- A microscope's tube slides 12 mm up and down an arm. This piece pushes the two apart with about 10 N, to take up play and hold the tube by friction.
- Datum: x = 0 at the arm's rail face, z = 0 at the foot of the tube's rack, which moves with the tube; mm.
- Arm: two flat plastic bands, 3.25 to 6 either side of the middle. With the tube fully up they end at z 19.4.
- Tube: pocket 12.3 wide at its floor, which lies at x 1.9, from z 5.9 (open below) to 37.8.
- Two lugs, each 6.1 wide and 4.4 high, join rack and tube through this space at z 10.5 and 31. The piece must travel with them.
- Must not gouge the plastic or lose its force over years indoors. 200,000 a year.

Only 1.9 mm of depth is free, so the spring is a bowed leaf of 0.3 mm stainless 301, stamped and bent. It is a frame round both lugs, which carry it along with 0.2 mm of play.

Its rounded crown rubs on the arm and its two ends press on the pocket's floor. The crown can't sit midway: with the tube up the bands end at z 19.4. It sits at 14.5, with legs 7.1 and 20.7 mm long.

The shape drawn is the fitted one; the leaf is formed 15° (0.262 rad) sharper. Flattening that takes 0.262 x 7.1 x 20.7 / 27.8 = 1.4 mm. Two strips 2.3 mm wide give about 7.6 N/mm, so the force is 10.5 N. The stress at the crown is about 800 MPa, which calls for hard-rolled strip.

The frame is 11.4 mm wide, which leaves about 0.4 mm each side in the pocket.

The part in FreeCAD (millimetres):

```python
"""Friction leaf, drawn lying down: z = 0 is the crown's rubbing face (the brief's x = 0),
and x = 0 is the crown's middle (the brief's z = 14.5), with x pointing down the tube."""

import FreeCAD as App
import Part
from FreeCAD import Vector
from math import cos, radians, sin

PLAY = 0.2  # running fits
FOCUS_RAIL = -18.3
FOCUS_LUGS = (10.5, 31)
FOCUS_LUG_H = 4.4
LEAF_T, LEAF_R, LEAF_W, LEAF_STRIP = 0.3, 3, 11.4, 2.3
LEAF_AT = 14.5
LEAF_ANGLES = (4.4, 12.5)
SLIDE_FLOOR = -16.4
SIDE = -LEAF_W / 2  # the leaf's profile: length and height, extruded across the width


def run(side, angle, leg, t):
    """The end of the bend, and of the straight leg after it, at height t in the leaf's thickness."""
    a = radians(angle)
    r = LEAF_R + LEAF_T - t
    x, z = r * sin(a), LEAF_R + LEAF_T - r * cos(a)
    return Vector(side * x, SIDE, z), Vector(side * (x + leg * cos(a)), SIDE, z + leg * sin(a))


LEAF_BOW = SLIDE_FLOOR - FOCUS_RAIL  # as fitted; the leaf is formed 15 degrees sharper
LEAF_LEGS = [(LEAF_BOW - LEAF_T - LEAF_R * (1 - cos(radians(a)))) / sin(radians(a)) for a in LEAF_ANGLES]
LEAF_WINDOW = (LEAF_AT - FOCUS_LUGS[1] - FOCUS_LUG_H / 2 - PLAY, LEAF_AT - FOCUS_LUGS[0] + FOCUS_LUG_H / 2 + PLAY)

(left_low, left_low_end), (right_low, right_low_end) = [
    run(side, angle, leg, 0) for side, angle, leg in zip((-1, 1), LEAF_ANGLES, LEAF_LEGS)
]
(left_top, left_top_end), (right_top, right_top_end) = [
    run(side, angle, leg, LEAF_T) for side, angle, leg in zip((-1, 1), LEAF_ANGLES, LEAF_LEGS)
]

profile = Part.Wire([
    Part.LineSegment(left_low_end, left_low).toShape(),
    Part.Arc(left_low, Vector(0, SIDE, 0), right_low).toShape(),
    Part.LineSegment(right_low, right_low_end).toShape(),
    Part.LineSegment(right_low_end, right_top_end).toShape(),
    Part.LineSegment(right_top_end, right_top).toShape(),
    Part.Arc(right_top, Vector(0, SIDE, LEAF_T), left_top).toShape(),
    Part.LineSegment(left_top, left_top_end).toShape(),
    Part.LineSegment(left_top_end, left_low_end).toShape(),
])
leaf = Part.Face(profile).extrude(Vector(0, LEAF_W, 0))

window = Part.makeBox(
    LEAF_WINDOW[1] - LEAF_WINDOW[0],
    LEAF_W - 2 * LEAF_STRIP,
    LEAF_BOW + 2,
    Vector(LEAF_WINDOW[0], LEAF_STRIP - LEAF_W / 2, -1),
)
corners = [e for e in window.Edges if abs(e.tangentAt(e.FirstParameter).z) > 0.9]
window = window.makeFillet(0.5, corners)

result = leaf.cut(window)
Part.show(result)
```
